A robot stands on a 15 mm plate, held above its carriage by two lengthwise risers. This part is the cross member between the risers, under the plate; three per track, 180 a year. Datum is the plate's underside, midway between the risers. Their inner faces are at ±285 mm. The carriage's deck lies 74 mm below the datum, and only the risers may touch it. Two lengthwise members, 10 mm thick and 70 mm deep, cross at ±120 mm and are slotted from below up to 35 mm under the plate. Robot cables up to 15 mm thick, with 25 mm plugs, must pass through along the centre. An emergency stop puts 25 kN up on one riser and 25 kN down on the other, and the three members together must keep risers and plate square.

Stiffness comes from depth and from welding to everything around it. I make the rib 70 mm deep, which leaves 4 mm to the deck, and 570 mm long, to meet both risers. It is 12 mm S355, laser-cut.

Two slots, 10.3 mm wide and 35 mm deep, open upward at ±120 mm. They mate with the slots of the lengthwise members, so the grid holds itself together before welding, with 0.3 mm of play.

The cables get a window of 100 × 42 mm with 15 mm corners, in the middle and so far from the welded ends. A 25 mm plug passes with room to spare. The window lies 10 mm under the plate and leaves 18 mm of rib below it. The deeper strip is at the bottom, because above the window the welded plate works with the rib and below it there is nothing to help.

The part in OpenSCAD (millimetres):

```openscad
// Plate rib, drawn lying flat: Y points up, and Y = 0 is the underside of the robot's plate.

$fn = 96;

RISER_X = 300;
RISER_T = 30;
INNER_X = 120;
INNER_T = 10;
GRID_H = 70;
GRID_T = 12;
GRID_PLAY = 0.3;
GRID_WINDOW = [100, 42];  // for the robot's cables
GRID_WINDOW_Z = 31;       // its middle this far under the plate
GRID_WINDOW_R = 15;
eps = 0.01;

// A rectangle centred on X that hangs down from Y = 0
module hanging(width, height) {
    translate([-width / 2, -height])
        square([width, height]);
}

module rounded_rectangle(size, r) {
    offset(r = r)
        square([size[0] - 2 * r, size[1] - 2 * r], center = true);
}

module plate_rib_outline() {
    difference() {
        hanging(2 * RISER_X - RISER_T, GRID_H);

        for (x = [-INNER_X, INNER_X])
            translate([x, eps])
                hanging(INNER_T + GRID_PLAY, GRID_H / 2 + eps);

        translate([0, -GRID_WINDOW_Z])
            rounded_rectangle(GRID_WINDOW, GRID_WINDOW_R);
    }
}

linear_extrude(height = GRID_T, center = true)
    plate_rib_outline();
```
